Charging gas from a forklift's lead-acid battery must not reach the electrics in the nose. This wall parts the two and carries fittings on both faces.

Requirements, with x from the centre line and z from the ground:
- Floor top at z 194; side panels' inner faces 792 mm apart; deck underside at z 1,182. The deck comes off for service.
- A sponge strip 6 mm high, squeezed to 4, seals under the deck. Two lugs, welded to the wall's battery face at x ±130, take the screws that hold the deck down on it.
- Three bought cable entries at x -300, 210 and 300, z 1,135. Each needs a 44 mm hole and four M5 threads on a 54 mm square.
- Two battery guides: M8 threads at x ±280 and ±350, z 420. The 350 kg battery leans on them when the truck brakes.
- An electrics plate of about 20 kg: M8 threads at x ±100, z 545 and x ±330, z 1,095.
- 120 a year.

Three edges never open again, so they are welded gas-tight to the floor and both side panels. Only the top edge has to part from the deck. It stops at z 1,178, which leaves exactly the 4 mm that the sponge strip needs.

The wall is a flat S235 plate, 792 x 984 mm, laser-cut with all its holes and tapped after welding. I make it 8 mm thick so that it takes the M8 screws in its own metal: 8 mm gives more than six turns of thread. Loose nuts would have to be reached from the other side of a sealed wall. The same thickness gives the sponge strip a flat edge to stick to.

The leads pass only through the three 44 mm holes, each covered by its sealed entry. The threaded holes go right through too. A screw alone leaves a fine spiral gap along its thread, so all 20 screws go in with thread sealant.

The model, in build123d:

```python
"""Front bulkhead, drawn lying flat: x runs from the centre line, y is the height above the ground, and z runs from the battery's face toward the nose."""

from build123d import *

HALF = 406
WALL = 10
INNER = HALF - WALL
SILL = 184
DECK = 1185
BAY_FLOOR = SILL + WALL
BULKHEAD_T = 8
SHEET = 3
CABLE_HOLE, CABLE_Z, CABLE_X = 44, 1135, (-300, 210, 300)  # sensors, lift motor, battery
GAS_NOTCH_X, GAS_NOTCH_H = (-260, 170), 95
GASKET_GAP = 4
ENTRY_PITCH = 54
GUIDE_X = 315
GUIDE_Z = 420
GUIDE_PITCH = 70
BACKPLATE_SCREWS = [(side * x, z) for side in (-1, 1) for x, z in ((100, 545), (330, 1095))]
CUT = Mode.SUBTRACT


def grid(width, height, centre=(0, 0)):
    return [(centre[0] + i * width / 2, centre[1] + k * height / 2) for i in (-1, 1) for k in (-1, 1)]


def on(z, points):
    return [Pos(x, y, z) for x, y in points]


def outline(*corners):
    """A face through (u, v) or (u, v, radius)."""
    with BuildSketch() as face:
        Polygon(*[c[:2] for c in (corners if sum(a[0] * b[1] - a[1] * b[0] for a, b in zip(corners, corners[1:] + corners[:1])) > 0 else corners[::-1])], align=None)
        for u, v, radius in (c for c in corners if len(c) == 3):
            fillet(face.vertices().sort_by_distance((u, v, 0))[0], radius)
    return face.sketch


def oblong(u0, u1, v0, v1, radius=0):
    return outline(*[(u, v, radius) if radius else (u, v) for u, v in ((u0, v0), (u1, v0), (u1, v1), (u0, v1))])


def block(x0, x1, y0, y1, z0, z1, radius=0, mode=Mode.ADD):
    extrude(Pos(0, 0, z0) * oblong(x0, x1, y0, y1, radius), z1 - z0, dir=(0, 0, 1), mode=mode)


def rod(diameter, z0, z1, places=(Pos(),), mode=Mode.ADD):
    with Locations(*[place * Pos(0, 0, (z0 + z1) / 2) for place in places]):
        Cylinder(diameter / 2, z1 - z0, mode=mode)


def drill(diameter, depth, places):
    rod(diameter, -depth, 0, places, CUT)


SIDES = (-1, 1)
ENTRY_SCREWS = [at for x in CABLE_X for at in grid(ENTRY_PITCH, ENTRY_PITCH, (x, CABLE_Z))]
GUIDE_SCREWS = [(side * GUIDE_X + way * GUIDE_PITCH / 2, GUIDE_Z) for side in SIDES for way in (-1, 1)]
cables = CABLE_X
screws = [(8, GUIDE_SCREWS + BACKPLATE_SCREWS), (5, ENTRY_SCREWS)]
vented = False

with BuildPart() as plate:
    top = DECK - SHEET - (0 if vented else GASKET_GAP)
    block(-INNER, INNER, BAY_FLOOR, top, 0, BULKHEAD_T)
    if vented:
        block(*GAS_NOTCH_X, top - GAS_NOTCH_H, top + GAS_NOTCH_H, 0, BULKHEAD_T, 15, CUT)
    drill(CABLE_HOLE, BULKHEAD_T, on(BULKHEAD_T, [(x, CABLE_Z) for x in cables]))
    for size, points in screws:
        drill(size, BULKHEAD_T, on(BULKHEAD_T, points))

result = plate.part
```
